- Purpose: a robot's two arm links must not fold or stretch too far. This piece stands on the crank that moves one link and strikes buffers on the other.
- Datum: the inner face of the crank, a 12.7 mm steel plate.
- It stands square to that face, about 96 mm from the crank's axis. Its place on the crank sets the two stop angles.
- Buffers: polyurethane, 25 mm across, centred 21 mm from the crank's face. They are struck on their flat faces, one from each direction of travel.
- Force: the crank's drive can push with 630 N m. One buffer presses back along a line 96 mm from the crank's axis, the other along a line only 40 mm from it, so with up to 15.8 kN.
- Outside the sealed housings, in paint mist.
- One for each robot, 40 a year.

This is a short cantilever struck from either side, so a round bar is the natural form: it needs no alignment when it is welded on, and it meets the buffer the same way at any angle.

The larger force, 15.8 kN, acts 21 mm from the root, which makes 331 N m. With 25 mm diameter that bends to 331,000 / (π/32 × 25³) = 216 MPa, about 60% of the yield of S355. A 20 mm bar would reach 420 MPa, beyond yield. The weld at the foot is to be tested.

The length is 36 mm. The buffer's far edge stands 33.5 mm from the crank, so the peg covers its whole width with 2.5 mm over.

It is sawn from round bar and has no other feature. S355 welds readily to the crank, all round the foot.

The model, in build123d:

```python
"""Stop peg."""

from build123d import *

PEG = (25, 36)


def disc(d, z0, z1, at=(0, 0), on=Plane.XY, mode=Mode.ADD):
    add(Solid.make_cylinder(d / 2, z1 - z0, Plane(on.from_local_coords((*at, z0)), on.x_dir, on.z_dir)), mode=mode)


def pad(sketch, z0, z1, on=Plane.XY, mode=Mode.ADD):
    extrude(on.offset(z0) * sketch, amount=z1 - z0, dir=on.z_dir, mode=mode)


def drill_depth(hole):
    return hole["depth"] + (3 * hole.get("pitch", 0) if hole.get("blind") else 0)


def drill(holes):
    """Plain, countersunk and tapped holes; threads stand at their major diameter."""
    cutters = []
    for h in holes:
        on, d, deep = Plane(h["at"], z_dir=h["along"]), h["d"], drill_depth(h)
        cutters.append(Solid.make_cylinder(h.get("tap", d) / 2, h["depth"], on))
        if h.get("blind"):
            cutters += [Solid.make_cylinder(d / 2, deep, on), Solid.make_cone(d / 2, 0, 0.3 * d, on.offset(deep))]
        if "countersink" in h:
            cutters.append(Solid.make_cone(h["countersink"] / 2, d / 2, (h["countersink"] - d) / 2, on))
    add(cutters, mode=Mode.SUBTRACT)


def plate(sketch, t, holes=(), bores=(), windows=(), seats=()):
    """A flat piece; sketch may be a diameter. bores: (d, centre) of its large round openings; seats: (d, from, to, centre)."""
    with BuildPart() as part:
        if isinstance(sketch, (int, float)):
            disc(sketch, 0, t)
        else:
            pad(sketch, 0, t)
        for d, at in bores:
            disc(d, 0, t, at, mode=Mode.SUBTRACT)
        for seat in seats:
            disc(*seat, mode=Mode.SUBTRACT)
        for window in windows:
            pad(window, 0, t, mode=Mode.SUBTRACT)
        if holes:
            drill(holes)
    return part.part


result = plate(*PEG)
```
